This hub joins a servo's shaft to a steering arm that must yield to blows. Heights are from the servo's end face, in mm.

The shaft's spline, 21 teeth, 4.95 across and 4.4 at the roots, runs from 0.8 to 4.4; its last 1.0 is chamfered at 45°. An M2 shoulder screw enters the shaft's end, and its shoulder, 2.95 across, must clamp you at 5.0. The arm's underside lies at 5.5. Across it runs a 120° ridge, 7.8 long, sharp apex at 3.6, rounded to 1.8; a spring presses it toward you with 22 to 38 N. Around the axis the arm also has a round tray, 7.1 across, down to 4.7, its lower edge bevelled 0.25 at 45°. Tray and ridge are hollowed in the middle by a 90° cone with its flat, 3.5 across, at 5.1.

Torque: 0.073 N m steadily, 0.22 at stall. Greased, dusty; 5,000 a year.

Most surfaces are round, so I turn it from 6061 bar, 7.8 mm across to match the ridge, broach the spline and mill the end.

A 120° groove crosses the end. Its bottom radius is 1.5 mm against the ridge's 1.8, so the ridge sits on the flanks and not on its tip. The arm's tray needs a well 7.3 mm across, 0.1 mm clear all round, and still 0.07 mm where the tray's bevel passes the well's 0.5 mm corner radius. That leaves a rim only 0.25 mm wide to carry the ridge when it climbs. At stall the rim's edge will bed in, so the first pieces need a look.

The screw clamps a web 0.6 mm thick directly on the shaft's end, which holds the hub endways; the spline carries the torque. The web tops a 90° cone that rises inside the arm's hollow. Inside, the socket narrows over the shaft's chamfer, so the cone keeps its wall. The hub's lower face stays 0.6 mm clear of the servo.

The model, in build123d:

```python
"""Saver hub. z = 0 is its lower face, 0.6 above the servo's end face.

SERVO_H, CAM_APEX and the names in _Z are heights from the servo's underside, 25 below that end face.
"""

from math import cos, radians, sin, tan
from build123d import *

UP = (Align.CENTER, Align.CENTER, Align.MIN)
SERVO_H = 29.4
SPLINE_D, SPLINE_TEETH = 4.95, 21  # 21-tooth micro servo spline, up to the shaft's end
SPLINE_ROOT, SPLINE_CREST, SPLINE_FOOT = 4.4, 2.2, 7  # half the angle of a tooth at its crest and at its foot
HUB_D, HUB_Z, HUB_H = 7.8, 25.6, 4.85
HUB_MINOR, HUB_MAJOR, CHIP_ROOM = 4.5, 5, 0.15  # a push fit on the spline's flanks, without play
WEB_T, WEB_D, WEB_HOLE = 0.6, 3.4, 2.1  # top of a 90 deg cone within the vee; the shoulder screw clamps it on the shaft's end
WEB_Z = SERVO_H + WEB_T
PILOT_L = SERVO_H - HUB_Z - (HUB_MINOR - WEB_D) / 2  # from here the socket narrows to the web, clear of the spline's chamfer
CAM_ANGLE, CAM_APEX = 30, 28.6
GROOVE_R = 1.5
ARM_Z = 30.5
ARM_T = 1.8
CUP_DEPTH = 2.2
SPRING_Z = ARM_Z + ARM_T - CUP_DEPTH
TRAY_D = 7.1
TRAY_T = 0.4
TRAY_Z = SPRING_Z - TRAY_T
WELL_GAP, WELL_R = 0.1, 0.5  # the arm's tray lies in a well of the hub, inside the cam
WELL_D, WELL_Z = TRAY_D + 2 * WELL_GAP, TRAY_Z - WELL_GAP


def polar(r, angle):
    return r * cos(radians(angle)), r * sin(radians(angle))


def turned(points):
    """A body of revolution about z from its half section [(r, z), ...]."""
    with BuildPart(mode=Mode.PRIVATE) as body:
        with BuildSketch(Plane.XZ):
            with BuildLine():
                Polyline(*points, close=True)
            make_face()
        revolve(axis=Axis.Z)
    return body.part


def spline_outline(minor, major):
    """Corners of the 21-tooth serration between two diameters."""
    half = lambda d: SPLINE_FOOT + (SPLINE_CREST - SPLINE_FOOT) * (d - SPLINE_ROOT) / (SPLINE_D - SPLINE_ROOT)
    corners = [(minor, -half(minor)), (major, -half(major)), (major, half(major)), (minor, half(minor))]
    return [polar(d / 2, k * 360 / SPLINE_TEETH + a) for k in range(SPLINE_TEETH) for d, a in corners]


def cam_sketch(apex, radius):
    """The saver's vee in the x-z plane, with its rounded point downward."""
    rise = HUB_D * tan(radians(CAM_ANGLE))
    with BuildSketch(mode=Mode.PRIVATE) as vee:
        Polygon((0, apex), (HUB_D, apex + rise), (-HUB_D, apex + rise), align=None)
        fillet(vee.vertices().sort_by(Axis.Y)[0], radius)
    return Plane.XZ * vee.sketch


def cam_cone(d, top):
    """A 90 degree cone from the height of the vee's apex up to a flat of diameter d; z = 0 is that flat."""
    return turned([(0, 0), (d / 2, 0), (d / 2 + top - CAM_APEX, CAM_APEX - top), (0, CAM_APEX - top)])


depth = SERVO_H - HUB_Z
with BuildPart() as hub:
    Cylinder(HUB_D / 2, HUB_H, align=UP)
    chamfer(hub.edges().group_by(Axis.Z)[0], 0.15)
    extrude(cam_sketch(CAM_APEX - HUB_Z, GROOVE_R), amount=HUB_D, both=True, mode=Mode.SUBTRACT)
    with BuildPart(mode=Mode.SUBTRACT) as well:
        with Locations((0, 0, WELL_Z - HUB_Z)):
            Cylinder(WELL_D / 2, HUB_H, align=UP)
        fillet(well.edges().group_by(Axis.Z)[0], WELL_R)
    with Locations((0, 0, WEB_Z - HUB_Z)):
        add(cam_cone(WEB_D, WEB_Z))
    # socket for the spline
    add(turned([(0, 0), (HUB_MINOR / 2, 0), (HUB_MINOR / 2, PILOT_L), (WEB_D / 2, depth), (0, depth)]), mode=Mode.SUBTRACT)
    with BuildSketch():
        Polygon(*spline_outline(HUB_MINOR, HUB_MAJOR), align=None)
    extrude(amount=PILOT_L - CHIP_ROOM, mode=Mode.SUBTRACT)
    Cone(HUB_MINOR / 2 + 0.3, HUB_MINOR / 2 - 0.1, 0.4, align=UP, mode=Mode.SUBTRACT)
    Hole(WEB_HOLE / 2)

result = hub.part
```
